Closes a battery housing on the side of a child's exoskeleton, and carries an electronics box on its outside. Origin: middle of the housing's rim, z outward, y up.

1. Housing: rim 118 × 135 mm outside, 3 mm corners, wall 1.6 mm. Screw posts at (±53.9, ±62.4) end 1 mm below the rim and take 2.9 × 9.5 mm tapping screws.
2. Battery: 365 g, flat top about 35 × 70 mm at z = 5.6. It must not rattle when the child walks.
3. Electronics box: stands flat on the lid. Four 2.9 mm screws go into it from inside the lid, at (±22, −1) and (±22, −37), with heads 2.4 mm high. The box has no floor of its own in the middle.
4. The lid must sit true on the rim without a separate seal or frame.
5. Twenty a year.

The battery's top and the screw heads above it set the depth. A lid 12 mm high with a 1.6 mm roof leaves 4.8 mm over the pack, so the 2.4 mm heads clear it by as much again. Two ribs, 3 mm wide and 60 long, stand over the pack's flat top, 12 mm either side of the middle. Ribs that filled the gap would only just touch it, with no squeeze: a pack a few tenths of a millimetre low would rattle, and one as much too high would hold the lid off the rim. So the ribs are 2.8 mm deep, and each carries a glued strip of soft foam 3 mm thick, which the pack squeezes to 2 mm. With a pack 0.5 mm low the foam is still squeezed by 0.5 mm, and with one 0.5 mm high by 1.5 mm.

It is sintered from PA12, which suits 20 a year and gives posts, ribs and walls in one piece. Corner posts of 8.6 mm merge with the walls. Below the rim they narrow to 6.6 mm spigots, 1 mm long, which reach the housing's posts with 0.2 mm to its inner walls. These locate the lid without any lip. Wells of 6 mm sink the screw heads.

Behind the electronics box the roof stays closed apart from four 3.2 mm holes, because it is also that box's floor.

The part in CadQuery (millimetres):

```python
"""Battery lid. z = 0 is the back face of the housing, 31 mm behind its rim."""

import cadquery as cq

WALL, BOX_R = 1.6, 3  # printed boxes
BATTERY_BOX, BATTERY_AT, BATTERY_SEAM = (118, 135, 43), (63, 147.5), 31  # depth, height, width; middle
BATTERY_PACK = (74, 70, 35)  # 7 cells 18650 in two rows
PACK_FOAM = 2  # between each rib and the pack: a glued strip of soft foam, 3 mm thick when free
HIP_BOX_Z, HIP_BOX_SCREWS = 128.5, [(x, y) for x in (-18, 18) for y in (-22, 22)]


def level(z):
    return cq.Workplane("XY", origin=(0, 0, z))


def hood(size, seam):
    cavity = (
        level(seam)
        .rect(size[0] - 2 * WALL, size[1] - 2 * WALL)
        .extrude(size[2] - WALL - seam)
        .edges("|Z")
        .fillet(BOX_R - WALL)
    )
    return (
        level(seam)
        .rect(*size[:2])
        .extrude(size[2] - seam)
        .edges("|Z")
        .fillet(BOX_R)
        .faces(">Z")
        .edges()
        .fillet(1.5)
        .cut(cavity)
    )


def corners(size):
    return [(sx * (size[0] / 2 - WALL - 3.5), sy * (size[1] / 2 - WALL - 3.5)) for sx in (-1, 1) for sy in (-1, 1)]


def lid_bosses(lid, size, seam):
    """Corner bosses that enter the box and locate the lid."""
    points = corners(size)
    pegs = level(seam - 1).pushPoints(points).circle(6.6 / 2).extrude(2)
    bosses = level(seam).pushPoints(points).circle(8.6 / 2).extrude(size[2] - WALL - seam)
    return (
        lid.union(bosses)
        .union(pegs)
        .copyWorkplane(level(size[2]))
        .pushPoints(points)
        .cboreHole(3.2, 6, size[2] - seam - 2)
    )


lid = lid_bosses(hood(BATTERY_BOX, BATTERY_SEAM), BATTERY_BOX, BATTERY_SEAM)
lid = (
    lid.copyWorkplane(level(BATTERY_BOX[2]))
    .pushPoints([(y, HIP_BOX_Z - BATTERY_AT[1] + z) for z, y in HIP_BOX_SCREWS])
    .hole(3.2, WALL)
)

rib_start = WALL + BATTERY_PACK[2] + PACK_FOAM
ribs = (
    level(rib_start)
    .pushPoints([(-12, 0), (12, 0)])
    .rect(3, 60)
    .extrude(BATTERY_BOX[2] - WALL - rib_start)
)

result = lid.union(ribs)
```
